- Spur wheel that drives the hollow input shaft of a robot's waist reducer.
- Datum: the shaft's shoulder, z = 0. The seat is 50.01 mm in diameter. An integral key, 8 mm wide, stands 3 mm above it from z = 0 to 15.
- At z = 17 a ball bearing's inner ring follows, 54.8 mm outside. The wheel fills the space between shoulder and ring, and must not touch the outer ring.
- Mating pinion: 17 teeth, module 1.5, 20°, on a centre distance of 53.25 mm, with teeth from z = −2 to 16.
- Play in the mesh: 0.06 mm, shared by both gears.
- Peak torque about 40 Nm, both ways, at up to 870 rpm, in grease.
- Quantity: 400 a year.

The centre distance fixes the teeth: 2 × 53.25/1.5 − 17 = 54. The face is 16 mm wide and ends level with the pinion's.

At 40 Nm the teeth carry 40/0.0405 = 990 N, which is about 100 MPa at their roots. That is modest, but the load reverses all day and wear would open the play, so I take 16MnCr5, hobbed soft and case hardened. Each tooth is 0.03 mm thinner than nominal, which is this wheel's half of the play.

One side carries a hub only 1 mm high and 55 mm across, chamfered at its edge. It presses on the bearing's inner ring and keeps the wheel's face off the outer one.

The bore is ground to 50.02 mm after hardening. The keyway runs right through. The key bears with 1600 N on 3 × 15 mm, 36 MPa, and about 10 mm of steel remains between keyway and tooth roots.

The part in build123d (millimetres):

```python
"""Centre wheel."""

import math
from build123d import *

LEAD = 0.5
SLIDE = 0.02
X, Y, Z = Vector(1, 0, 0), Vector(0, 1, 0), Vector(0, 0, 1)
O = Vector(0, 0, 0)


def polar(radius, angle):
    return radius * math.cos(math.radians(angle)), radius * math.sin(math.radians(angle))


def evenly(count, first=0):
    return [first + 360 * k / count for k in range(count)]


def frame(at, out):
    """A plane at a point whose z is out; its x is the part's x, or y where out lies along x."""
    return Plane(at, x_dir=Y if abs(out.X) > 0.99 else X - out * out.X, z_dir=out)


def rounded(points):
    """A face from corners (x, y) or (x, y, corner radius)."""
    corners, edges, ends = [Vector(p[0], p[1]) for p in points], [], []
    for k, p in enumerate(corners):
        radius = points[k][2] if len(points[k]) > 2 else 0
        a, b = (corners[k - 1] - p).normalized(), (corners[(k + 1) % len(corners)] - p).normalized()
        half = math.radians(a.get_angle(b)) / 2
        run = radius / math.tan(half)
        ends.append((p + a * run, p + b * run))
        if radius:
            edges.append(Edge.make_three_point_arc(p + a * run, p + (a + b).normalized() * (radius / math.sin(half) - radius), p + b * run))
    edges += [Edge.make_line(p[1], q[0]) for p, q in zip(ends, ends[1:] + ends[:1]) if (p[1] - q[0]).length > 1e-6]
    return upright(Face(Wire(edges)))


def lines(*points):
    return [Edge.make_line(p, q) for p, q in zip(points, points[1:])]


def upright(face):
    return face if face.normal_at().Z > 0 else -face


def disc(d, at=(0, 0)):
    return Face(Wire.make_circle(d / 2, Plane((*at, 0))))


def oblong(x0, x1, y0, y1, radius=0):
    return rounded([(x0, y0, radius), (x1, y0, radius), (x1, y1, radius), (x0, y1, radius)])


def prism(face, plane, amount, draft=0):
    """A face, laid on a plane and drawn along its normal; the draft narrows it on the way."""
    solid = Solid.extrude(face, Z * amount)
    if draft:
        flanks = [f for f in solid.faces() if abs(f.normal_at().Z) < 0.5]
        solid = solid.draft(flanks, Plane(O, z_dir=Z * amount), draft)
    return plane * solid


def spun(profile, at=O, out=Z):
    """A solid of revolution from corners (diameter, height) or (diameter, height, chamfer), or (diameter, height, -radius)."""
    corners, points = [Vector(p[0] / 2, p[1]) for p in profile], []
    for k, p in enumerate(corners):
        cut = profile[k][2] if len(profile[k]) > 2 else 0
        if cut > 0:
            points += [tuple(p + (corners[n % len(corners)] - p).normalized() * cut)[:2] for n in (k - 1, k + 1)]
        else:
            points.append((p.X, p.Y, -cut))
    return frame(at, out) * Solid.revolve(Plane.XZ * rounded(points), 360, Axis.Z)


def cut(*solids):
    add(list(solids), mode=Mode.SUBTRACT)


FLOOR_UNDER = -14
GEAR_MODULE = 1.5
CENTRE_TEETH = 54
BACKLASH = 0.03
GEAR_WIDTH = 16
CENTRE_BORE, CENTRE_HUB, CENTRE_KEY, CENTRE_LEVEL = 50, 55, 8, -31
KEY_DEPTH = {3: (1.8, 1.4), 5: (3, 2.3), 6: (3.5, 2.8), 8: (4, 3.3)}  # DIN 6885: in the shaft, in the hub


def tip(teeth):
    return GEAR_MODULE * (teeth + 2)


def tooth_outline(teeth, module=GEAR_MODULE, backlash=BACKLASH):
    """Involute teeth of 20 degrees, the first on +x."""
    pitch, angle = module * teeth / 2, math.radians(20)
    base, root, top = pitch * math.cos(angle), pitch - 1.25 * module, pitch + module
    involute = lambda r: math.tan(math.acos(min(base / r, 1))) - math.acos(min(base / r, 1))
    half = lambda r: math.degrees((math.pi * module / 2 - backlash) / (2 * pitch) + involute(pitch) - involute(r))
    start, edges = max(base, root), []
    for at in evenly(teeth):
        for s in (-1, 1):
            edges.append(Edge.make_three_point_arc(*(polar(r, at + s * half(r)) for r in (start, (start + top) / 2, top))))
            edges += lines(polar(root, at + s * half(root)), polar(start, at + s * half(start))) if start > root else []
        edges.append(Edge.make_three_point_arc(polar(top, at - half(top)), polar(top, at), polar(top, at + half(top))))
        edges.append(Edge.make_three_point_arc(polar(root, at + half(root)), polar(root, at + 180 / teeth), polar(root, at + 360 / teeth - half(root))))
    return upright(Face(Wire(edges)))


def cut_teeth(teeth, width):
    cut(prism((disc(tip(teeth) + 2) - tooth_outline(teeth)).face(), Plane.XY, width))


def keyway_reach(bore_d, key):
    return bore_d / 2 + KEY_DEPTH[key][1]


def cut_keyway(bore_d, key, length):
    cut(prism(oblong(0, keyway_reach(bore_d, key), -key / 2, key / 2), Plane.XY, length))


def gear_profile(teeth, bore_d, hub, length, hub_chamfer=LEAD):
    return [(bore_d, 0, LEAD), (tip(teeth), 0, LEAD), (tip(teeth), GEAR_WIDTH, LEAD), (hub, GEAR_WIDTH), (hub, length, hub_chamfer), (bore_d, length, LEAD)]


CENTRE_WHEEL = (CENTRE_TEETH, CENTRE_BORE + SLIDE, CENTRE_HUB, FLOOR_UNDER - CENTRE_LEVEL)
sizes = CENTRE_WHEEL
key = CENTRE_KEY

teeth, bore_d, hub, length, *_ = sizes
with BuildPart() as gear:
    add(spun(gear_profile(*sizes)))
    cut_teeth(teeth, GEAR_WIDTH)
    cut_keyway(bore_d, key, length)

result = gear.part
```
